A toy car unfolds into a robot. This part carries the robot's head and folds it away behind the torso.

Datum: middle of the fold axis; x across, y back, z up.

- Two fixed steel pin tips, 2 mm in diameter, lie on the x axis. One comes in from each side and ends 5.7 mm from the middle.
- The cheeks that hold them have their inner faces at x = ±8.15.
- The neck folds 20° forwards and 182° back, and must stay where a child leaves it.
- The head's floor rests at z = 8.5 and turns all round on a steel rivet, upright at y = −6.2. The rivet's knurled shank, 2.5 mm in diameter and 5.5 mm long, is held by the neck; its 3.5 mm shoulder seats at z = 8.5.
- Indoor use by children from three years; 100,000 a year.

The pins are fixed, so the neck has to turn on them and supply the friction. I mould it in ABS, with a 6 mm barrel 16 mm long, which leaves 0.15 mm at each cheek. Its bore is 1.92 mm, 0.08 tight on the pins, and behind its point about 1.6 mm of each tip is gripped.

A web 3.2 mm thick leads forward to an upright post of 5.4 mm. The post's 2.46 mm hole takes the knurled shank and leaves a wall of about 1.5 mm. On top is a 14 mm disc with a 7 mm flat, on which the rivet's shoulder seats and the head turns.

The mould parts on the middle plane, across the barrel. The long bore then lies along the pull, and only the rivet's hole needs a side pin.

The model, in FreeCAD:

```python
"""Neck."""

import math

import FreeCAD as App
import Part
from FreeCAD import Vector

DRAFT = 1
FRICTION = 0.08
LEAD_IN = 0.3
PIN = 2
RIVET = 2.5
RIVET_HOLE = RIVET - 0.04
EYE_HOLE = PIN - FRICTION
RIVET_SHANK = 5.5
EYE = 3
HEAD_AT, NECK_DISC, NECK_HALF = (-6.2, 8.5), 14, 8  # from the neck's pin
TOP = App.Placement()
SIDE = App.Placement(Vector(0, 0, 0), App.Rotation(Vector(1, 1, 1), 120))  # x along Y, y along Z, normal +X
NECK_BORE = (TOP, (0, HEAD_AT[0]), RIVET_HOLE, HEAD_AT[1], HEAD_AT[1] - RIVET_SHANK)


def sketch(plane, points, height=0, inset=0):
    """A counterclockwise outline, set in all round by inset."""
    spots = [Vector(u, v, 0) for u, v in points]
    corners = []
    for k, spot in enumerate(spots):
        come = (spot - spots[k - 1]).normalize()
        go = (spots[(k + 1) % len(spots)] - spot).normalize()
        tip = spot + Vector(0, 0, 1).cross(come + go) * (inset / (1 + come.dot(go)))
        corners.append(plane.multVec(tip + Vector(0, 0, height)))
    return Part.makePolygon(corners + corners[:1])


def slope(degrees):
    return math.tan(math.radians(degrees))


def slab(plane, points, front, back):
    """An outline drafted both ways from its plane."""
    levels = [(-back, back * slope(DRAFT)), (0, 0), (front, front * slope(DRAFT))]
    return Part.makeLoft([sketch(plane, points, *level) for level in levels], True, True)


def turned(plane, centre, profile):
    """A profile (radius, height) revolved about the plane's normal."""
    points = [Vector(r, 0, h) for r, h in profile]
    face = Part.Face(Part.makePolygon(points + points[:1]))
    solid = face.revolve(Vector(0, 0, 0), Vector(0, 0, 1), 360)
    place = plane * App.Placement(Vector(*centre, 0), App.Rotation())
    return solid.transformed(place.toMatrix())


def barrel(plane, centre, diameter, half):
    """A hinge's barrel, drafted both ways from its middle."""
    end = diameter / 2 - half * slope(DRAFT)
    return turned(plane, centre, [(0, -half), (end, -half), (diameter / 2, 0), (end, half), (0, half)])


def core_pin(plane, centre, diameter, mouth, floor, reach=0.6):
    """A bore with a lead-in at its mouth, carried on outward by reach."""
    r = diameter / 2
    return turned(plane, centre, [(0, floor), (r, floor), (r, mouth - LEAD_IN), (r + LEAD_IN, mouth), (r + LEAD_IN, mouth + reach), (0, mouth + reach)])


def eye_bore(plane, centre, half, reach=0.6):
    """The bore of a hinge's tongue, with a lead-in at both ends."""
    r = EYE_HOLE / 2
    side = [(r, half - LEAD_IN), (r + LEAD_IN, half), (r + LEAD_IN, half + reach), (0, half + reach)]
    return turned(plane, centre, [(u, -h) for u, h in side[::-1]] + side)


y, z = HEAD_AT
neck = barrel(SIDE, (0, 0), 2 * EYE, NECK_HALF)
web = slab(SIDE, [(0, -1), (2, 1), (0, z - 1), (y, z - 1), (y, z - 5)], 1.6, 1.6)
head = turned(TOP, (0, y), [(0, z - 7), (2.7, z - 6.8), (2.7, z - 2.4), (NECK_DISC / 2, z - 1.6), (NECK_DISC / 2, z - 0.5), (3.5, z), (0, z)])
neck = neck.fuse(web).fuse(head).removeSplitter()
neck = neck.cut(core_pin(*NECK_BORE))
neck = neck.cut(eye_bore(SIDE, (0, 0), NECK_HALF))

result = neck.removeSplitter()
Part.show(result)
```
